- Guards the tip of a racing quadcopter's arm when it hits gates and ground. Pilots replace it by hand, without tools.
- The arm is a 4 mm plate. Measured from the craft's centre, it is 29 wide at 98.5, 30.7 at its widest (109) and ends in a 10 mm radius at 134.9.
- A motor stands on top at 112.5. Its foot stays within a cone, 24.6 across at the plate and 27.9 at 3.8 above it.
- Motor screws underneath are flush.
- It must stay on in flight and in a tumble.
- Outdoors, 0 to 35 °C, grass and grit.
- 1,200 a year, plus spares.

Something that is knocked daily and pulled on by hand should be rubbery, so I choose TPU. At 1,200 a year a small mould pays. One slide, shaped like the arm's tip, forms the groove, and the soft legs strip off it.

The groove hugs the arm, with lips 1.6 mm thick above and below. In front of the tip there is 3.8 mm of material, and about 2.5 to 4 mm at the sides. A V-shaped window, open towards the craft on top, lets the bumper slide past the motor. It is 26.8 mm wide there, because at the lip's height the cone round the motor's foot has grown to only 26 mm.

Open legs alone would spread and let go. A band 10 mm long ties them under the arm. It has to stretch from 29 to 30.7 mm, about 6%, to pass the widest place, and then holds the bumper on. The outer edges are rounded by 1 mm.

CAD program (build123d, mm):

```python
"""Bumper. Stands about the arm's axis, with the plate's underside at z = 0."""

import functools
from build123d import *

ON_BASE = (Align.CENTER, Align.CENTER, Align.MIN)
PLATE_T = 4
ARM_ROOT_HALF, ARM_FLARE_FROM = 10.6, 56
ARM_WIDE_HALF, ARM_FLARE_TO = 15.2, 106
ARM_POINT, ARM_TIP_R = 138.5, 10
BUMPER_MOUTH, BUMPER_TIP, BUMPER_EDGE_R, BUMPER_LIP = 98.5, 138.7, 1, 1.6
BUMPER_OUTLINE = ((BUMPER_MOUTH, 17), (113, 18.2), (125, 16), (133, 10.8))
BUMPER_WINDOW, BUMPER_WINDOW_R = ((BUMPER_MOUTH, 12.5), (112, 13.4), (120.5, 12.5), (133.5, 0)), 1.5
BUMPER_BAND = 10  # a band under the arm ties the legs, and must stretch 6% to pass the arm's widest place


def arm_half_width(x):
    return ARM_ROOT_HALF + (ARM_WIDE_HALF - ARM_ROOT_HALF) * max(x - ARM_FLARE_FROM, 0) / (ARM_FLARE_TO - ARM_FLARE_FROM)


@functools.cache
def arm_outline():
    with BuildSketch() as arm:
        with BuildLine():
            edge = Polyline((0, 0), (0, ARM_ROOT_HALF), (ARM_FLARE_FROM, ARM_ROOT_HALF), (ARM_FLARE_TO, ARM_WIDE_HALF))
            TangentArc(edge @ 1, (ARM_POINT, 0), tangent=edge % 1)
            mirror(about=Plane.XZ)
        make_face()
        fillet(arm.vertices().sort_by(Axis.X)[-1], ARM_TIP_R)
    return arm.sketch


with BuildPart() as bumper:
    with BuildSketch(Plane.XY.offset(-BUMPER_LIP)):
        with BuildLine():
            rim = Spline(*BUMPER_OUTLINE, (BUMPER_TIP, 0), *[(x, -y) for x, y in BUMPER_OUTLINE[::-1]])
            Line(rim @ 0, rim @ 1)
        make_face()
    extrude(amount=PLATE_T + 2 * BUMPER_LIP, dir=(0, 0, 1))
    fillet(bumper.edges().filter_by(GeomType.BSPLINE), BUMPER_EDGE_R)
    with BuildSketch() as window:
        Polygon(*[(x, -y) for x, y in BUMPER_WINDOW[:-1]], *BUMPER_WINDOW[::-1], align=None)
        fillet(window.vertices().sort_by(Axis.X)[2:], BUMPER_WINDOW_R)
    extrude(amount=2 * PLATE_T, both=True, mode=Mode.SUBTRACT)
    with Locations((BUMPER_MOUTH + BUMPER_BAND / 2, 0, -BUMPER_LIP)):
        Box(BUMPER_BAND, 2 * arm_half_width(BUMPER_MOUTH), BUMPER_LIP, align=ON_BASE)
    extrude(arm_outline(), amount=PLATE_T, dir=(0, 0, 1), mode=Mode.SUBTRACT)  # the groove hugs the arm

result = bumper.part
```
